- Bearing between a model crane's carrier and its upper body, which is turned by hand, endlessly.
- Lies in a round recess of the carrier, 22.4 mm in diameter and 0.6 mm deep. The upper body's flat underside rests on it and must clear the recess's rim.
- An M4 screw passes through the centre.
- A spring pulls the two together with 70 N. It is a spring washer on the screw, 4.3 mm inside and 9 mm outside, which turns with the upper body and rubs on the carrier from below.
- Drag: enough to hold a pose, but below 0.2 N m, or the crane's feet skid.
- The boom tends to tip the upper body, so support should be wide.
- Both faces are painted zinc; no grease. 10,000 a year.

Paint on paint would scuff, and grease is ruled out, so the washer is moulded in acetal, which slides dry.

It fills the recess: 22 mm outside, with 0.2 mm of gap all round, because the widest ring resists tipping best. The bore is 4.4 mm and clears the screw. At 0.8 mm thick it stands 0.2 mm above the rim, which keeps the upper body off the paint.

The 70 N spreads over 365 mm², about 0.2 MPa, which is very little for acetal. With a friction coefficient of 0.2, the drag is 70 × 7.6 mm × 0.2 = 0.11 N m. The spring rubs under the same force, but it is steel, with a coefficient of about 0.4 on dry paint, and adds 70 × 3.5 mm × 0.4 = 0.10 N m. That makes about 0.20 N m in all, which holds a pose but is not below the 0.2 N m limit, so the feet may skid. A second acetal washer, 4.3 mm inside, 9 mm outside and 0.5 mm thick, must go between the spring and the carrier. It cuts the spring's share to 70 × 3.5 mm × 0.2 = 0.05 N m and the whole to about 0.16 N m, under the limit, which a coefficient of 0.26 would reach; the true friction on paint is still to be measured.

A plain flat ring needs no features against turning: it may slip on either face.

CAD program (FreeCAD, mm):

```python
"""Thrust washer."""

import FreeCAD as App
import Part
from FreeCAD import Vector

THRUST_D = 22
THRUST_T = 0.8
SLEW_D = 4

bore = SLEW_D + 0.4
d = THRUST_D
thick = THRUST_T

disc = Part.makeCylinder(d / 2, thick)
hole = Part.makeCylinder(bore / 2, thick + 2, Vector(0, 0, -1))

result = disc.cut(hole)
Part.show(result)
```
